This is the top shelf of a welding cart: it carries a 35 kg welder with feet up to 250 mm across, at 1.5 times that load without a lasting set, and slopes down 10 degrees to the rear, where it must stop the welder from sliding off; its front edge is also pushed with 200 N. Its M6 side bolts lie on one sloping line: the first pair goes through the lips of an upright rear panel (291 mm apart inside, front face 11.5 mm behind the bolts, top edge 14.4 mm above them), and two more pairs, 221 and 257 mm up the slope, go through side rails with inner faces 290 mm apart. A bracket on the centre line bears on the shelf's underside 9.5 mm above the bolt line, with its own M6 bolt 12 mm up the slope from the first pair; the yearly need is 20,000.

The slope does the holding: 345 x sin 10 = 60 N presses the welder against the rear edge, so a lip there is enough. Front and rear lips stand up, 20 mm high and 405 mm apart inside. The front one is also the edge to push on.

The side lips turn down to reach the bolts below the floor, and leave 284 mm of flat width for the feet. The bolt holes are 11 mm below the floor's top. The last one is only 8 mm from the rear edge, so the side lips run on past it in a small ear. Without the ear only 0.5 mm of metal would stand behind the hole.

The material is 1.5 mm DC01, beaded, blanked, folded and powder coated. Four beads, 4 mm deep and 203 mm long, run from side to side and stiffen the floor across its span. They stay clear of the bracket at the rear.

The model, in CadQuery:

```python
"""Top tray. x runs down the slope from the front edge, z up from the floor's underside; the brief's first pair of bolts is at x = 400, z = -9.5."""

from math import cos, radians, sin, tan
import cadquery as cq

SIDES = (-1, 1)
SHEET = 1.5  # every inside bend radius is one thickness
CORNER_R = 2
RELIEF_R, CORNER_CLOSE = 1, 2  # a round relief where two folds meet; the flare that a lip has by default, which none here keeps
BOLT_HOLE = 7  # clearance for M6, with room for the powder coat
TRAY_W = 290  # over the side lips, on which the rails lie flat
BASE_Z = 108
TOP_L, TOP_LIP, TOP_Z, TOP_BOLT_DOWN = 408, 20, 625, 11  # TOP_Z: the floor's rear edge
TOP_SLOPE, TOP_BEVEL = 10, 18
TOP_EAR = 8  # the side lips run on toward the panel, round the last bolt
BEAD_L, BEAD_W, BEAD_R, BEAD_H, BEAD_PITCH, BEADS = 195, 10, 4, 4, 90, 4  # pressed down across the top tray's floor
PANEL_X = 427
PANEL_BOLT_IN = 13
TOP_GAP = 3.2  # from the panel's rear face to the floor's rear edge
CLEAT_ALONG = 20
RAIL_LEAN = 13.5
RAIL_X, RAIL_UP = 52, 22  # the middle of the foot's pair of bolts
BOLT_PAIR = 36
SLOPE = radians(TOP_SLOPE)
TOP_REAR = cq.Plane(
    origin=(PANEL_X - TOP_GAP, 0, TOP_Z),
    xDir=(cos(SLOPE), 0, -sin(SLOPE)),
    normal=(sin(SLOPE), 0, cos(SLOPE)),
)


def bolt_x(point, lean):
    """Where a line through a point of the cart, leaning back from upright, meets the tray's bolt level."""
    p = TOP_REAR.toLocalCoords(cq.Vector(*point))
    return TOP_L + p.x - (TOP_BOLT_DOWN + p.z) * tan(radians(lean - TOP_SLOPE))


RAIL_HEAD = bolt_x((RAIL_X, 0, BASE_Z + RAIL_UP), RAIL_LEAN)
TOP_BOLTS = [RAIL_HEAD + s * BOLT_PAIR / 2 for s in SIDES]
PANEL_BOLT = bolt_x((PANEL_X - PANEL_BOLT_IN, 0, 0), 0)


def lip(start, end, height, bevels=(-CORNER_CLOSE, -CORNER_CLOSE), down=False, t=SHEET):
    """A folded lip on the edge from start to end of a sheet that lies to its left; height is taken over the sheet."""
    edge = end - start
    length = edge.Length
    bend = (
        cq.Workplane("XZ")
        .rect(length, t, centered=False)
        .revolve(90, (0, 2 * t, 0), (-1, 2 * t, 0))
    )
    leg = (
        cq.Workplane("XZ", origin=(0, -t, 0))
        .polyline([
            (0, 2 * t),
            (length, 2 * t),
            (length, 3 * t),
            (length - bevels[1], height),
            (bevels[0], height),
            (0, 3 * t),
        ])
        .close()
        .extrude(t)
        .edges("|Y").edges(">Z")
        .fillet(CORNER_R)
    )
    flange = bend.union(leg)
    if down:
        flange = flange.mirror("XY", (0, 0, t / 2))
    place = cq.Plane(origin=start, xDir=edge, normal=(0, 0, 1)).location
    return cq.Workplane(obj=flange.val().moved(place))


def floor(length, width, t=SHEET, relief=RELIEF_R):
    """A tray's flat floor with relieved corners, and its left, rear, right and front edge."""
    front, rear, half = 2 * t, length - 2 * t, width / 2 - 2 * t
    corners = [cq.Vector(x, y, 0) for x, y in ((front, -half), (rear, -half), (rear, half), (front, half))]
    sheet = cq.Workplane("XY").polyline(corners).close().extrude(t)
    reliefs = cq.Workplane("XY").pushPoints([(c.x, c.y) for c in corners]).circle(relief).extrude(t)
    sides = [(a, b, (b - a).normalized() * relief) for a, b in zip(corners, corners[1:] + corners[:1])]
    return sheet.cut(reliefs), [(a + inset, b - inset) for a, b, inset in sides]


def beads(level):
    """The beads' tapered bodies, from level down."""
    return (
        cq.Workplane("XY", origin=(TOP_L / 2, 0, level))
        .rarray(BEAD_PITCH, 1, BEADS, 1)
        .rect(BEAD_W - 2 * BEAD_R, BEAD_L - 2 * BEAD_R)
        .offset2D(BEAD_R + BEAD_H)
        .extrude(-BEAD_H, taper=45)
    )


sheet, (left, rear, right, front) = floor(TOP_L, TRAY_W)
tray = (
    sheet
    .union(lip(*left, TOP_LIP, (TOP_BEVEL, -TOP_EAR), down=True))
    .union(lip(*right, TOP_LIP, (-TOP_EAR, TOP_BEVEL), down=True))
)
for edge in (front, rear):
    tray = tray.union(lip(*edge, TOP_LIP, (TOP_BEVEL, TOP_BEVEL)))

side_holes = (
    cq.Workplane("XZ")
    .pushPoints([(x, SHEET - TOP_BOLT_DOWN) for x in (*TOP_BOLTS, PANEL_BOLT)])
    .circle(BOLT_HOLE / 2)
    .extrude(TRAY_W, both=True)
)
cleat_hole = (
    cq.Workplane("XY", origin=(TOP_L - CLEAT_ALONG, 0, 0))
    .circle(BOLT_HOLE / 2)
    .extrude(SHEET)
)
tray = tray.cut(side_holes).cut(cleat_hole)

result = tray.union(beads(0)).cut(beads(SHEET))
```
